Our tracked robot swings its track arms with aluminium shafts, 19.96 mm across. Bushes and seal lips must not run on the aluminium, so we need a running surface between them. It is wanted at two places on each shaft end.

- Inner place, measured outward from a bearing's inner ring: a 22 mm seal lip runs from 2 to 6 mm. The shaft is free for 70 mm.
- Outer place, measured inward from the arm's boss: a 22 mm seal lip runs from 1 to 5 mm, and a bronze bush of 22.02 mm bore from 5.3 to 20.3 mm. Beyond that, the housing's bore is 23 mm for another 20 mm.

The bush carries about 270 N and turns at up to 115 rpm. Grit and water reach the outer lip. Eight go into a robot, 320 a year. I'd like one part for both places.

The outer place sets the length. Lip and bush together end 20.3 mm from the boss, so a 22 mm sleeve covers both with 1.7 mm over. The inner place needs only 6 mm and has room for the same sleeve, so one part serves all eight positions.

The outside is 21.96 mm, which gives the bush 0.06 mm of running play. The bore is 20 mm, 0.04 mm over the shaft: enough to slide on and be bonded with retaining compound. That leaves a wall of about 1 mm.

Load is no issue: 270 N on 22 x 15 mm is 0.8 MPa. Grit under the lip is, so the surface must be hard and must not rust. I take stainless 420, turned, hardened, then ground, as so thin a ring may distort in hardening. Chamfers of 0.3 mm on all edges help the sleeve onto the shaft and into the lip.

CAD program (build123d, mm):

```python
"""Shaft sleeve."""

from build123d import *

PLAY = 0.04
LEAD = 0.5
SHAFT_D = 20
SLEEVE_D, SLEEVE_L = 22, 22  # bushes and lips run on hardened sleeves, not on the shaft itself
SHAFT_SLEEVE = [(SLEEVE_D - PLAY, SLEEVE_L)], [(SHAFT_D, SLEEVE_L)]


def poly(points, r=0, mode=Mode.ADD):
    points = list(points)
    if sum(a[0] * b[1] - a[1] * b[0] for a, b in zip(points, points[1:] + points[:1])) < 0:
        points.reverse()
    outline = Face(Wire.make_polygon(points))
    add(outline.fillet_2d(r, outline.vertices()) if r else outline, mode=mode)


def revolved(points, mode=Mode.ADD):
    with BuildSketch(Plane.XZ) as half:
        poly(points)
    revolve(half.sketch, Axis.Z, mode=mode)


def contour(steps, way=1, lead=LEAD):
    """(radius, z) along a stepped outside (way 1) or bore (-1), with a lead-in on each corner that looks toward an end."""
    points, z0, sizes = [], 0, [way * d for d, _ in steps]
    for k, (d, z1) in enumerate(steps):
        first, last = (all(way * d - other > 2.5 * lead for other in rest) and lead for rest in (sizes[:k], sizes[k + 1:]))
        points += [(d / 2 - way * lead, z0), (d / 2, z0 + lead)] if first else [(d / 2, z0)]
        points += [(d / 2, z1 - lead), (d / 2 - way * lead, z1)] if last else [(d / 2, z1)]
        z0 = z1
    return points


def turned(outside, bore, lead=LEAD):
    revolved(contour(outside, 1, lead) + (contour(bore, -1, lead)[::-1] or [(0, outside[-1][1]), (0, 0)]))


with BuildPart() as p:
    turned(*SHAFT_SLEEVE, 0.3)

result = p.part
```
